- Shaking table inside a laboratory incubator: flask trays and racks are screwed onto it.
- Datum: centre of its four posts, and their top faces.
- Posts: 16 mm in diameter, M4 threads, at (±102,±135).
- Trays lie flat on top and are held by four M5 screws on a 362 x 414 mm pattern.
- The table moves round a 20 mm circle. From the circle's centre the chamber is free for 265 mm to each side, 249 mm to the rear and 259 mm to the front.
- Below: a spill tray's rim at 21 mm under the post tops, and splash collars round the posts that end 3 mm under them.
- Load: 20 kg at 500 rpm, which is 550 N sideways with its centre 80 mm above the table. Every orbiting kilogram adds 27 N of shaking.
- Up to 80 °C; spilled medium, detergent, 70% ethanol.
- 1,500 a year.

The trays' screws lie up to 79 mm outside the posts, so the sheet has to be stiff out there yet light. I use 3 mm aluminium, 436 x 450 mm, with all four edges turned down to 20 mm in total. These skirts stiffen the overhang and stop 4 mm above the spill tray's rim. The sheet between them is flat underneath, so the collars keep their 3 mm. In its orbit the table passes the rear of the chamber at 14 mm.

It weighs 1.8 kg. Steel of the same thickness would add 3.4 kg, or 93 N of shaking.

The post holes are countersunk so that the M4 heads lie flush under a tray. The tray pattern gets 6.4 mm holes for M5 clinch nuts, since 3 mm of aluminium is too little thread for screws that are used often. 

The blank is laser cut and bent; 5052 bends without cracking. The surface is left bare; anodising would protect it better from spills and wiping.

The model, in FreeCAD:

```python
"""Table. The origin is the middle of its top face, 3 mm above the post tops; z points up."""

import math

import FreeCAD as App
import Part
from FreeCAD import Vector

SIDES = (-1, 1)  # left, right
CLINCH = {3: 4.2, 4: 5.4, 5: 6.4}  # holes for self-clinching nuts, by thread size
TABLE = (436, 450)
TABLE_T = 3
TABLE_SKIRT = 20
POSTS = (204, 270)
TRAY_FIXINGS = (362, 414)


def corners(size):
    return [Vector(i * size[0] / 2, j * size[1] / 2, 0) for i in SIDES for j in SIDES]


def rod(d, z0, z1):
    return Part.makeCylinder(d / 2, z1 - z0, Vector(0, 0, z0))


def block(x, y, z0, z1):
    return Part.makeBox(x, y, z1 - z0, Vector(-x / 2, -y / 2, z0))


def holes(places, d, depth=4):
    return [rod(d, -depth, depth).translated(p) for p in places]


def countersinks(places, radius, sink_radius, depth, angle):
    down = Vector(0, 0, -1)
    sink_depth = (sink_radius - radius) / math.tan(math.radians(angle / 2))
    tools = []
    for p in places:
        tools.append(Part.makeCylinder(radius, depth, p, down))
        tools.append(Part.makeCone(sink_radius, radius, sink_depth, p, down))
    return tools


def flange(a, b, out, up, t, r, height, wing=0):
    """A square bend that starts at the edge a-b of a sheet's inner face; wings lengthen the leg toward the corners."""
    a, b, out, up = Vector(*a), Vector(*b), Vector(*out), Vector(*up)
    length = b - a
    extra = Vector(length).normalize() * wing

    def point(i, j):
        return a + out * i + up * j

    k = math.sqrt(0.5)
    ro = r + t
    bend = Part.Face(Part.Wire([
        Part.Arc(point(0, 0), point(r * k, r - r * k), point(r, r)).toShape(),
        Part.LineSegment(point(r, r), point(ro, r)).toShape(),
        Part.Arc(point(ro, r), point(ro * k, r - ro * k), point(0, -t)).toShape(),
        Part.LineSegment(point(0, -t), point(0, 0)).toShape(),
    ])).extrude(length)

    outline = [point(r, r), point(ro, r), point(ro, height), point(r, height), point(r, r)]
    leg = Part.Face(Part.makePolygon([p - extra for p in outline])).extrude(length + extra * 2)
    return bend.fuse(leg)


t = TABLE_T
x, y = TABLE[0] / 2 - 2 * t, TABLE[1] / 2 - 2 * t
flanges = []
for s in SIDES:
    flanges.append(flange((-x, s * y, -t), (x, s * y, -t), (0, s, 0), (0, 0, -1), t, t, TABLE_SKIRT - t, 2 * t))
    flanges.append(flange((s * x, -y, -t), (s * x, y, -t), (s, 0, 0), (0, 0, -1), t, t, TABLE_SKIRT - t, t - 0.5))
table = block(2 * x, 2 * y, -t, 0).multiFuse(flanges).removeSplitter()
table = table.cut(countersinks(corners(POSTS), 2.4, 4.5, t + 1, 90))
table = table.cut(holes(corners(TRAY_FIXINGS), CLINCH[5]))  # M5 nuts, for the trays and racks

result = table.removeSplitter()
Part.show(result)
```
